- Job: guide an actuator's stem where it enters the air chamber, and keep the air in.
- Datum: the floor of the counterbore in the iron yoke. The counterbore is 28.3 mm across and 10 mm deep. Below it a 22 mm bore runs 24 mm down.
- The steel case lies flat over the counterbore, with an 18 mm hole for the stem.
- Stem: ground stainless, 15.9 mm across, sliding up to 19.1 mm at every change of signal. Play about 0.06 mm as fitted.
- Air: up to 2.41 bar. It must not escape along the stem, nor between case and yoke.
- Seals available: nitrile O-rings 16 × 2.5 for the stem and 23 × 2.5 for the case.
- The bushing is to stay put without screws, and can't be oiled once fitted.
- Quantity: 3,000 a year.

Phosphor bronze runs well against ground stainless with little grease, and turns cleanly, so the bushing is a single lathe part. It fills the whole 34 mm of the yoke, which gives the stem a guide about twice its diameter long.

The body is 22.06 mm across, a 0.06 mm press fit. Pressing closes the bore by about 0.04 mm, so I bore it to 16.0 mm and keep 0.06 mm of play. A 1.5 mm taper leads it in.

The stem's O-ring groove sits in the 28 mm head. In the pressed part the wall is only 3 mm, and a groove would leave about 1 mm. At 20.1 mm across, it squeezes the ring from 2.5 to 2.1 mm.

On top, a step 22 mm across and 2 mm high makes room for the second O-ring. The case closes over it and squeezes it to 2.0 mm, so one part seals both paths.

The part in FreeCAD (millimetres):

```python
"""Stem bushing."""

import FreeCAD as App
import Part
from FreeCAD import Vector

EDGE = 0.5  # chamfer on turned edges
RING_TOP = 155
BOSS_Z = 121
ROD_D, BUSH_D = 16, 22
BUSH_HEAD_D = 28
BUSH_HEAD_H = 10
BUSH_TIGHT = 0.06
ROD_GROOVE_D = 20.1
ROD_GROOVE_W = 3.15
ROD_GROOVE_Z = 4
STEP_D = 22
STEP_H = 2

# Origin under the head, which the case shuts in. One O-ring lies in its bore, one on its step, against the case
bore, r, head, low = ROD_D / 2, (BUSH_D + BUSH_TIGHT) / 2, BUSH_HEAD_D / 2, BOSS_Z + BUSH_HEAD_H - RING_TOP
points = [
    (bore + EDGE, low), (r - EDGE, low), (r, low + 1.5), (r, 0), (head, 0), (head, BUSH_HEAD_H - STEP_H),
    (STEP_D / 2, BUSH_HEAD_H - STEP_H), (STEP_D / 2, BUSH_HEAD_H), (bore + EDGE, BUSH_HEAD_H),
    (bore, BUSH_HEAD_H - EDGE), (bore, low + EDGE),
]
profile = Part.makePolygon([Vector(x, 0, z) for x, z in points + points[:1]])
bushing = Part.Face(profile).revolve(Vector(0, 0, 0), Vector(0, 0, 1), 360)
groove = Part.makeCylinder(ROD_GROOVE_D / 2, ROD_GROOVE_W, Vector(0, 0, ROD_GROOVE_Z - ROD_GROOVE_W / 2))

result = bushing.cut(groove)
Part.show(result)
```
